- Spins in a drone motor and ties the bell and propeller to two bearings.
- Heights from the motor's mounting face:
  - Bearings with a 5 mm bore: lower one from 3.2 mm, upper one up to 23 mm. Only their inner rings, 6.9 mm outside, may be touched.
  - Bell cap: bore 5.5 mm, from 25.8 to 29 mm, to be held without play.
  - Propeller hub: bore 5.1 mm, 8 mm high, on top of the cap. An M5 locknut, 7.1 mm high, clamps it.
  - Foot: an M3 × 6 screw with a washer and shim keeps the shaft in; the shim bears on the shaft's end at 2.1 mm. Round the shaft, from 1.7 to 3.2 mm, a thrust cup with a 5.05 mm bore passes the washer's pull to the lower bearing; the washer lies 0.1 mm below it until lift closes the gap.
- 40 N of lift, up to 16,000 rpm under load.
- The bearings must slide on during assembly.
- Yearly need: 8,000.

Running true at 16,000 rpm matters more than strength. The bearing journal and the cap's seat are therefore ground in one holding, after the shaft is turned from 420 stainless steel and hardened.

The journal is 4.99 mm thick and slides through the bearings. Above it a collar, 8 mm across, sits under the cap, so the nut squeezes hub and cap against it. Towards the bearing the collar narrows to a 6.6 mm nose, which touches the inner ring alone. The cap's seat is 5.53 mm in a 5.5 mm bore, a press of 0.03 mm, and ends 0.2 mm below the cap's top so that the propeller sits on the cap.

The top reaches 46.5 mm, 2.4 mm past the nut, so the nut's locking insert is fully engaged. At the foot the M3 hole leaves a wall of 1 mm; lift gives 40 N / 12.5 mm² = 3.2 MPa there. The upper end also has a 2.5 mm hole, 10 mm deep.

The part in CadQuery (millimetres):

```python
"""Motor shaft."""

import cadquery as cq

STATOR_H = 15
STATOR_Z = 8
STATOR_TOP = STATOR_Z + STATOR_H
BEARING_BORE = 5
LOW_BEARING_Z = 3.2
SEAT_Z = 29
CAP_UNDER_Z = 25.8
PRESS_D = 5.53
COLLAR_D = 8
NOSE_D = 6.6
SHAFT_D = 5
SHAFT_BORE = 2.5
SHAFT_TOP = 46.5
SHAFT_HOLE_DEPTH = 10
JOURNAL_D = BEARING_BORE - 0.01  # slides through the bearings
CUP_NOSE = 0.3
CUP_FLOOR = 0.5
CUP_RECESS = (7.7, 0.7)
CUP_H = CUP_NOSE + CUP_FLOOR + CUP_RECESS[1]
STOP_GAP = 0.1
SHIM_T = 0.5
WASHER_TOP = LOW_BEARING_Z - CUP_H - STOP_GAP
SHAFT_Z = WASHER_TOP + SHIM_T


r, journal, lead, seat_top = SHAFT_D / 2, JOURNAL_D / 2, 0.3, SEAT_Z - 0.2
shaft = (
    cq.Workplane("XZ")
    .polyline([
        (0, SHAFT_Z), (journal - lead, SHAFT_Z), (journal, SHAFT_Z + lead), (journal, STATOR_TOP), (NOSE_D / 2, STATOR_TOP),
        (NOSE_D / 2, STATOR_TOP + 0.3), (COLLAR_D / 2, STATOR_TOP + 1), (COLLAR_D / 2, CAP_UNDER_Z), (PRESS_D / 2, CAP_UNDER_Z),
        (PRESS_D / 2, seat_top - lead), (r, seat_top), (r, SHAFT_TOP - 0.6), (r - 0.6, SHAFT_TOP), (0, SHAFT_TOP),
    ])
    .close()
    .revolve(360, (0, 0), (0, 1))
    .faces(">Z").workplane().hole(SHAFT_BORE, SHAFT_HOLE_DEPTH)
    .faces("<Z").workplane().cboreHole(SHAFT_BORE, 3, SHAFT_HOLE_DEPTH - 2.5, SHAFT_HOLE_DEPTH)
)

result = shaft
```
